A camera gimbal hangs from this part, which floats on four silicone damping balls so that rotor vibration doesn't reach the picture. Coordinates start at the gimbal's vertical axis. The balls stand below the part at x and y = ±19 mm; their necks snap into 7 mm holes. Four fixed posts of 4.2 mm rise at x = ±31, y = ±9, with 9 mm washers on top; the part needs about 1.5 mm of play round them and must be caught by them if a ball tears. From below comes the gimbal's neck, with four M2.5 threads on a 22 mm circle, at 45 degrees to the axes. On top sits a flat-bottomed controller, 50 x 22 mm, with M2.5 threads at x = ±21, y = 0. A 12 mm round connector reaches it through the middle. The load is 0.9 kg; 150 are needed a year.

Everything here attaches to one level, so a flat plate is enough: 2 mm 6061-T6, cut by laser and anodised.

The neck's screws come from above and end up under the controller. They are therefore countersunk, and 2 mm is thick enough for the 1.35 mm deep sinks. The controller then lies flat and is screwed on from below through 2.9 mm holes.

Two rounded rectangles make the outline. One, 52 mm square, carries the four balls. The other, 73 x 29 mm, reaches out to the posts. Round bites at front and back take away metal that carries nothing.

The post holes are 7 mm, which gives 1.4 mm of play all round. They are smaller than the 9 mm washers, so the plate can't lift off if a ball fails. A 13 mm hole in the middle clears the connector by 0.5 mm.

The model, in FreeCAD:

```python
"""Damper plate."""

import math
import FreeCAD as App
import Part
from FreeCAD import Vector

DAMPER_XY = 19
DAMPER_HOLE = 7
DAMPER_D = 14
RETAINER_XY = (31, 9)
RETAINER_HOLE = 7
BOX_SCREW_X = 21
RELEASE_SCREW_R = 11
CONTACT_D = 12
CLEAR = {2: 2.4, 2.5: 2.9, 3: 3.4, 4: 4.5}  # clearance holes
SUNK = {2: 4.5, 2.5: 5.6, 3: 6.7}  # heads of ISO 10642


def polar(r, angle):
    return r * math.cos(math.radians(angle)), r * math.sin(math.radians(angle))


def circle_of(d, count=4, start=45):
    return [polar(d / 2, start + k * 360 / count) for k in range(count)]


def rounded_box(length, width, height, radius):
    """Box centred on the z axis, with its upright edges rounded."""
    box = Part.makeBox(length, width, height, Vector(-length / 2, -width / 2, 0))
    upright = [e for e in box.Edges if e.BoundBox.ZLength > height / 2]
    return box.makeFillet(radius, upright)


def bore(shape, places, d, depth, sunk=0):
    """Holes that run down from each place, countersunk if need be."""
    for x, y, z in places:
        shape = shape.cut(Part.makeCylinder(d / 2, depth, Vector(x, y, z - depth)))
        if sunk:
            h = (sunk - d) / 2
            shape = shape.cut(Part.makeCone(d / 2, sunk / 2, h, Vector(x, y, z - h)))
    return shape


DAMPERS = [(x, y) for x in (-DAMPER_XY, DAMPER_XY) for y in (-DAMPER_XY, DAMPER_XY)]
RETAINERS = [(x * RETAINER_XY[0], y * RETAINER_XY[1]) for x in (-1, 1) for y in (-1, 1)]
NECK_SCREWS, BOX_SCREWS = circle_of(2 * RELEASE_SCREW_R), [(-BOX_SCREW_X, 0), (BOX_SCREW_X, 0)]
DAMPER_PLATE_T = 2

side = 2 * DAMPER_XY + DAMPER_D
plate = rounded_box(side, side, DAMPER_PLATE_T, DAMPER_D / 2)
for y in (-(side + 4) / 2, (side + 4) / 2):
    plate = plate.cut(Part.makeCylinder(11, DAMPER_PLATE_T, Vector(0, y, 0)))

length, width = [2 * v + RETAINER_HOLE + 4 for v in RETAINER_XY]
plate = plate.fuse(rounded_box(length, width, DAMPER_PLATE_T, RETAINER_HOLE / 2 + 2))
plate = plate.removeSplitter()

for places, d, sunk in (
    ([(0, 0)], CONTACT_D + 1, 0),
    (RETAINERS, RETAINER_HOLE, 0),
    (DAMPERS, DAMPER_HOLE, 0),
    (BOX_SCREWS, CLEAR[2.5], 0),
    (NECK_SCREWS, CLEAR[2.5], SUNK[2.5]),
):
    plate = bore(plate, [(x, y, DAMPER_PLATE_T) for x, y in places], d, DAMPER_PLATE_T, sunk)

result = plate.removeSplitter()
Part.show(result)
```
